Each slot of a motor's stator needs insulation between its iron and the two coils wound there.

- Stack: 80 mm long, 12 slots. The teeth are 9 mm wide with parallel flanks, from 31 to 47 mm out along each tooth.
- Slot corners have 0.8 mm radii, the bottom's middle 8 mm. The mouth is 3 mm wide.
- A winding needle runs down the slot's middle and needs a clear lane of 2.4 mm.
- Wire must not touch the tooth tips' edges while it is laid.
- Plastic caps lie on the teeth's ends, between neighbouring liners, which must overlap them.
- Inverter supply from 480 V mains; winding up to 155 °C; later set in epoxy.
- Every tenth of a millimetre costs copper.
- 60,000 a year.

The section is the same from end to end, so the liner is an extruded profile cut to length. PPSU bears the winding's 155 °C. Paper would be thinner, but needs folding and wouldn't hold formed lips open for the needle.

The wall is 0.5 mm and follows the slot's flanks and rounded bottom. At the mouth it turns inward over the tooth tips and ends at the edge of the needle's lane. The lips reach about 0.3 mm past the iron's edges, so wire that slips off the needle meets plastic first, and 2.4 mm stay open.

The length is 83 mm. The 1.5 mm that stands out at each end overlaps the caps on the teeth and lengthens the path from wire to iron.

The model, in build123d:

```python
"""Slot liner."""

import functools
import math
from build123d import *

SHEET_T = 0.5
LAYERS = 160
SLOTS = 12
STACK_L = SHEET_T * LAYERS
TOOTH_W = 9
TIP_U = 31
YOKE_U = 47
SLOT_R = 0.8
SLOT_BOTTOM_R = 8
LINER_T, LINER_PROUD = 0.5, 1.5
NEEDLE_LANE = 2.4


def tan(degrees):
    return math.tan(math.radians(degrees))


def polar(r, degrees):
    return (r * math.cos(math.radians(degrees)), r * math.sin(math.radians(degrees)))


def outline(points, plane=Plane.XY):
    """A polygon; a point's third number rounds that corner."""
    with BuildSketch(plane) as sketch:
        Polygon(*[p[:2] for p in points], align=None)
        for x, y, radius in (p for p in points if len(p) == 3):
            fillet(sketch.vertices().sort_by_distance((x, y, 0))[0], radius)
    return sketch.sketch


def in_slot(u, w):
    """A point u out along a tooth and w across it, as seen from the next slot, which lies along X."""
    c, s = polar(1, -180 / SLOTS)
    return (u * c - w * s, u * s + w * c)


def lane_edge(u):
    """How far the needle's lane lies from a tooth's middle, u out along the tooth."""
    return u * tan(180 / SLOTS) - NEEDLE_LANE / 2 / math.cos(math.pi / SLOTS)


def liner_line(inset):
    """One face of the slot liner, inset from the iron; its lips reach over the teeth's tips to the needle's lane."""
    r, flank, tip, yoke = SLOT_R - inset, TOOTH_W / 2 + inset, TIP_U + inset, YOKE_U - inset
    side = [in_slot(tip, lane_edge(tip)), (*in_slot(tip, flank), r), (*in_slot(yoke, flank), r)]
    return side + [(*in_slot(yoke, yoke * tan(180 / SLOTS)), SLOT_BOTTOM_R - inset)] + [(x, -y, *r) for x, y, *r in reversed(side)]


def liner_outline():
    return outline(liner_line(0) + liner_line(LINER_T)[::-1])


@functools.cache
def make_slot_liner():
    with BuildPart() as liner:
        extrude(liner_outline(), STACK_L / 2 + LINER_PROUD, both=True)
    return liner.part


result = make_slot_liner()
```
